The motor controller of a cordless wrench sits in the tool's foot, where hardly any air moves. It needs a container that protects it and soaks up its heat during a run of wheel nuts.

- The board is 59 × 54 × 1.6 mm with 3 mm corners. It may be supported at its four corners, 2 mm in from each edge.
- The board is sealed in liquid resin (0.8 W/mK), poured to 1.7 mm over its top face, with 2 mm of resin under it.
- Losses reach about 5 W for a minute at a time, in air of up to 40 °C.
- Room in the foot: 66 mm long, 60 mm wide, 9 mm high. The housing's ribs can hold it by its edges.
- It has to stand the shock of the hammer and a drop of 1 m.
- Quantity: 100,000 a year.

With no airflow, the part has to store heat, so it is a solid aluminium tray. It weighs about 20 g, and 5 W for a minute warms it by 300 / 19 = 16 K, not counting the resin. The 2 mm of resin under the board costs only about 4 K at 5 W, spread over its whole area.

Die casting in A380 gives the closed tray in one shot, with nothing to machine. It asks for draft: 3° inside and 2° outside. The floor is 1.5 mm thick and the walls about 1.4 mm. The outer corners are rounded, and a 0.6 mm radius runs round the floor.

Four posts, one in each corner, hold the board 2 mm off the floor, so there is room for resin under it and no joint touches metal. Each reaches 4 mm in from the board's edges and runs straight out to both walls, so that the corner behind it is solid. A round post 4 mm across would only just run into the rounded corner of the walls, by 0.16 mm at its top, and the slits beside it would narrow to nothing. The die would need knife edges of steel there, which soon break. The board has about 0.25 mm of room at each edge. That is too little for resin to run down while the air comes up, and air under the board would keep the heat in. So about 7 ml of resin goes into the tray first, the board is lowered into it one edge first and pressed onto the posts, and the rest is poured on top.

The rim stands 5.8 mm over the floor, 0.5 mm above the resin, so the pour doesn't spill. Outside, the tray is 62.6 × 57.6 × 7.3 mm.

CAD program (CadQuery, mm):

```python
"""Controller tray. The heat sink in which the controller is potted."""

import cadquery as cq

CONTROLLER, CONTROLLER_Z = (-38, 21, -27, 27), 80.2
TRAY = (76.7, 84)
TRAY_FLOOR = 1.5
TRAY_RIM = 1.8
TRAY_POSTS = [(x, y) for x in CONTROLLER[:2] for y in CONTROLLER[2:]]  # the board's corners
POST_REACH = 4  # in from the board's edges


def controller_outline(out):
    x0, x1, y0, y1 = CONTROLLER
    return (
        cq.Sketch()
        .push([((x0 + x1) / 2, (y0 + y1) / 2)])
        .rect(x1 - x0 + 2 * out, y1 - y0 + 2 * out)
        .reset()
        .vertices()
        .fillet(3 + out)
    )


def tray_room():
    floor = TRAY[0] + TRAY_FLOOR
    room = (
        cq.Workplane("XY", origin=(0, 0, floor))
        .placeSketch(controller_outline(0.15))
        .extrude(TRAY[1] - floor, taper=-3)
        .faces("<Z")
        .edges()
        .fillet(0.6)
    )
    # Rounded squares about the board's corners; they run into both walls, so no slit is left behind a post
    squares = (
        cq.Sketch()
        .push(TRAY_POSTS)
        .rect(2 * POST_REACH, 2 * POST_REACH)
        .reset()
        .vertices()
        .fillet(2)
    )
    posts = (
        cq.Workplane("XY", origin=(0, 0, CONTROLLER_Z))
        .placeSketch(squares)
        .extrude(TRAY[0] - CONTROLLER_Z, taper=-3)
    )
    return room.cut(posts)


result = (
    cq.Workplane("XY", origin=(0, 0, TRAY[1]))
    .placeSketch(controller_outline(TRAY_RIM))
    .extrude(TRAY[0] - TRAY[1], taper=2)
    .cut(tray_room())
)
```
